Four quadcopter arms are clamped from below by this piece, which also carries the camera cage on its nose. Measured from a datum on the centre line with x toward the tail, M3 screws pass up through it at x -57.2 and -17 (y ±10) and M2 screws at (-59.2, ±26.0) and (3.6, ±25.5); the cage's U-shaped foot, 12.4 mm in outer radius and 20.2 mm wide inside, is centred on x -79 and runs back to x -63.2. Thrust presses each arm's root down on it with up to 22 N at the M3 screw, countersunk M2 board screws with 3.8 mm heads must pass through it on a 20 x 20 mm pattern about x -36.9, and 500 light, non-conducting pieces are wanted a year.

The plate only has to reach the arm screws and the cage, so it ends in a wide hollow just behind the rear M3 pair instead of running on to the tail. It is 1.5 mm phenolic laminate, which does not conduct, drilled and routed in one set-up.

The M3 holes are 3.1 mm and the M2 holes 2.1 mm. The close M2 fit keeps the arms in line. Lobes of 4.8 mm radius back the arms at the M2 screws.

The nose has the same 12.4 mm radius as the cage's foot. Inside it, a window of 7.8 mm radius saves weight and leaves a 4.6 mm wide rim for the foot to stand on.

Four 4.2 mm holes let the board screws' 3.8 mm heads and their driver through. A 9.6 mm square window between them removes more weight. All inside corners are at least 2 mm in radius, to suit a 2 mm cutter.

The model, in build123d:

```python
"""Bottom plate."""

from math import asin, atan2, cos, degrees, hypot, sin, sqrt, tau
from build123d import *

PLATE_T = 1.5
WHEELBASE, MOTOR_ROWS, FRONT_TRACK = 208, 134.6, 170  # the 5.2 inch propellers of one side pass each other
FRONT_MOTOR = (-66.8, FRONT_TRACK / 2)
REAR_MOTOR = (FRONT_MOTOR[0] + MOTOR_ROWS, sqrt(WHEELBASE**2 - MOTOR_ROWS**2) - FRONT_TRACK / 2)
FRONT_POST = (-57.2, 10)
MIDDLE_POST = (-17, 10)
PIVOT_HOLE = 2.1
M3_HOLE = 3.1
FRONT_ROOT, REAR_ROOT = 16.1, 25.8  # post to pivot


def arm_line(post, motor, root):
    """An arm's length from post to motor, its angle, and the place of its pivot."""
    angle = atan2(motor[1] - post[1], motor[0] - post[0])
    return hypot(motor[0] - post[0], motor[1] - post[1]), degrees(angle), (post[0] + root * cos(angle), post[1] + root * sin(angle))


FRONT_L, FRONT_ANGLE, FRONT_PIVOT = arm_line(FRONT_POST, FRONT_MOTOR, FRONT_ROOT)
REAR_L, REAR_ANGLE, REAR_PIVOT = arm_line(MIDDLE_POST, REAR_MOTOR, REAR_ROOT)
STACK = 20
STACK_X = -36.9
LOBE_R, NOSE_X, NOSE_R = 4.8, -79, 12.4
KEY_HOLE = 4.2
LOBES = [(*REAR_PIVOT, LOBE_R), (-22.6, 24.3, -10), (-46.7, 21.3, -7), (*FRONT_PIVOT, LOBE_R)]
BOTTOM_EDGE = [(19.4, 0, -25), *LOBES, (-66.9, NOSE_R + 4, -4), (NOSE_X, 0, NOSE_R)]
BOTTOM_WINDOW = (STACK_X - 4.8, STACK_X + 4.8, 9.6, 9.6, 2.5)
NOSE_WINDOW_R = 7.8
NOSE_WINDOW_END, NOSE_WINDOW_CORNER = -65, 2
NOSE_WINDOW = [(NOSE_WINDOW_END - NOSE_WINDOW_CORNER, NOSE_WINDOW_R - NOSE_WINDOW_CORNER, NOSE_WINDOW_CORNER), (NOSE_X, 0, NOSE_WINDOW_R)]
SIDES = (-1, 1)


def pair(point):
    return [(point[0], side * point[1]) for side in SIDES]


def mirrored(half):
    """A whole outline from its +y half, given from the +x end."""
    return [*half, *((x, -y, r) for x, y, r in reversed(half) if y)]


def outline(circles):
    """The face inside a row of circles and their tangents, taken anticlockwise. Radius 0 is a sharp corner."""
    following = circles[1:] + circles[:1]
    headings = [atan2(v - y, u - x) + asin((r - s) / hypot(u - x, v - y)) for (x, y, r), (u, v, s) in zip(circles, following)]

    def touch(circle, heading):
        return circle[0] + circle[2] * sin(heading), circle[1] - circle[2] * cos(heading)

    with BuildSketch(mode=Mode.PRIVATE) as sketch:
        with BuildLine():
            for circle, after, come, go in zip(circles, following, headings[-1:] + headings, headings):
                if circle[2]:
                    turn = (go - come) % tau if circle[2] > 0 else -((come - go) % tau)
                    ThreePointArc(touch(circle, come), touch(circle, come + turn / 2), touch(circle, go))
                Line(touch(circle, go), touch(after, go))
        make_face()
    face = sketch.face()
    return face if face.normal_at().Z > 0 else -face


def window(x0, x1, w0, w1, r):
    return outline(mirrored([(x1 - r, w1 / 2 - r, r), (x0 + r, w0 / 2 - r, r)]))


with BuildPart() as part:
    with BuildSketch():
        add(outline(mirrored(BOTTOM_EDGE)))
        add(window(*BOTTOM_WINDOW), mode=Mode.SUBTRACT)
        add(outline(mirrored(NOSE_WINDOW)), mode=Mode.SUBTRACT)
    extrude(amount=PLATE_T)
    with Locations(*pair(FRONT_POST), *pair(MIDDLE_POST)):
        Hole(M3_HOLE / 2)
    with Locations(*pair(FRONT_PIVOT), *pair(REAR_PIVOT)):
        Hole(PIVOT_HOLE / 2)
    with Locations((STACK_X, 0)), GridLocations(STACK, STACK, 2, 2):  # the stack screws and their driver pass through these
        Hole(KEY_HOLE / 2)

result = part.part
```
